- A small depth sensor looks out of the underside of a robot's hood at the floor. This part carries it from the column's frame.
- Datum: front face of a 30 mm high cross bar, at its middle. "Up" means along the column.
- The bar has two 4.5 mm holes, 18 mm to each side. Only their rear is open to a screwdriver.
- The middle of the sensor's back lies 64 mm ahead and 51.5 mm up. The sensor looks down, turned 28 degrees forward from the column's line.
- Sensor: 44 x 20 x 20 mm, 35 g, two M3 threads in its back, 30 mm apart.
- Screw heads on the bar leave 100 mm of free width. Another part crosses 83 mm up.
- Door sills shake it with 5 g; the picture mustn't blur. 20 a year.

One bend does it. A flat foot lies on the bar, and from its top an arm rises forward at 62 degrees to the foot, so that its underside is square to the sensor's view.

The bar's screws come from behind, where nobody can hold a nut in front. So the foot has two 5.4 mm holes for pressed-in M4 clinch nuts. The arm has two 3.4 mm holes for the sensor's screws.

The material is 1.9 mm 5052-H32, laser cut and bent: it bends well and needs no tool. At 56 mm wide the bracket backs the whole sensor and passes between the bar's screw heads.

About 71 mm separate bend and sensor. At 5 g the sensor's pull gives 1.7 N x 71 / 34 mm³, under 4 MPa. With the 19 mm of foot between screws and bend, the stiffness is about 10 N/mm. That puts the sensor's own shake near 80 Hz; whether the picture stays sharp over sills is to be tested.

CAD program (CadQuery, mm):

```python
"""Hood bracket."""

import cadquery as cq

RIGHT = (1, 0, 0)
THIN = 1.9
PLATE = 4.76
CLEAR = {2: 2.4, 2.5: 2.9, 3: 3.4, 4: 4.5, 5: 5.5, 6: 6.6}
CLINCH_HOLE = 5.4  # for an M4 self-clinching nut
WAIST_Z = 290
LEAN, SEAM_Y = 20, -209  # the seam between front and back is a plane that leans back from the waist
HOOD_ROOT = (-95, 808)
HOOD_LIP = (-134, 851)
WINDOW_Z = 830
PROFILE = 30
HOOD_BAR = 512
RIB_SCREW_X = 18
BAR_FRONT = PROFILE / 2 + PLATE
HOOD_SENSOR, HOOD_SENSOR_GAP, HOOD_SENSOR_HOLES, HOOD_BRACKET_W = (44, 20, 20), 7, 30, 56

COLUMN = cq.Location((0, SEAM_Y, WAIST_Z), (1, 0, 0), -LEAN)  # y behind the seam, z along the lean
HOOD_UNDER = cq.Plane(
    (0, *HOOD_LIP), RIGHT, (0, HOOD_LIP[1] - HOOD_ROOT[1], HOOD_ROOT[0] - HOOD_LIP[0])
)  # its z points inward
WINDOW = cq.Location(HOOD_UNDER) * cq.Location((0, (HOOD_LIP[1] - WINDOW_Z) / abs(HOOD_UNDER.yDir.z), 0))
HOOD_SEAT = cq.Plane(
    COLUMN.inverse * WINDOW * cq.Location((0, 0, HOOD_SENSOR_GAP + HOOD_SENSOR[2]))
)  # the sensor's back, in the column's frame


def make_hood_bracket():
    """Reaches from a cross bar into the hood. In the column's frame: z runs up along the column, -y points ahead,
    and the datum, the middle of the bar's front face, lies at (0, -19.76, 512)."""
    way = HOOD_SEAT.yDir * -1
    under, over = HOOD_SEAT.origin, HOOD_SEAT.origin + HOOD_SEAT.zDir * THIN
    back, front = -BAR_FRONT, -BAR_FRONT - THIN
    foot = HOOD_BAR - 10

    # the two faces of the sheet meet at the knee, inside and outside the bend
    inner = under + way * ((front - under.y) / way.y)
    outer = over + way * ((back - over.y) / way.y)
    tip_under, tip_over = [p + way * (HOOD_SENSOR[1] / 2) for p in (under, over)]

    bracket = (
        cq.Workplane("YZ")
        .polyline(
            [(back, foot)]
            + [(p.y, p.z) for p in (outer, tip_over, tip_under, inner)]
            + [(front, foot)]
        )
        .close()
        .extrude(HOOD_BRACKET_W / 2, both=True)
    )
    # the inside radius is one thickness
    bracket = bracket.edges(cq.selectors.NearestToPointSelector(inner.toTuple())).fillet(THIN)
    bracket = bracket.edges(cq.selectors.NearestToPointSelector(outer.toTuple())).fillet(2 * THIN)
    bracket = bracket.edges().filter(lambda e: abs(e.Length() - THIN) < 0.01).fillet(3)

    clinch_holes = (
        cq.Workplane("XZ", origin=(0, -BAR_FRONT, HOOD_BAR))
        .rarray(2 * RIB_SCREW_X, 1, 2, 1)
        .circle(CLINCH_HOLE / 2)
        .extrude(THIN)
    )
    sensor_holes = (
        cq.Workplane(HOOD_SEAT)
        .rarray(HOOD_SENSOR_HOLES, 1, 2, 1)
        .circle(CLEAR[3] / 2)
        .extrude(THIN)
    )
    return bracket.cut(clinch_holes).cut(sensor_holes)


result = make_hood_bracket()
```
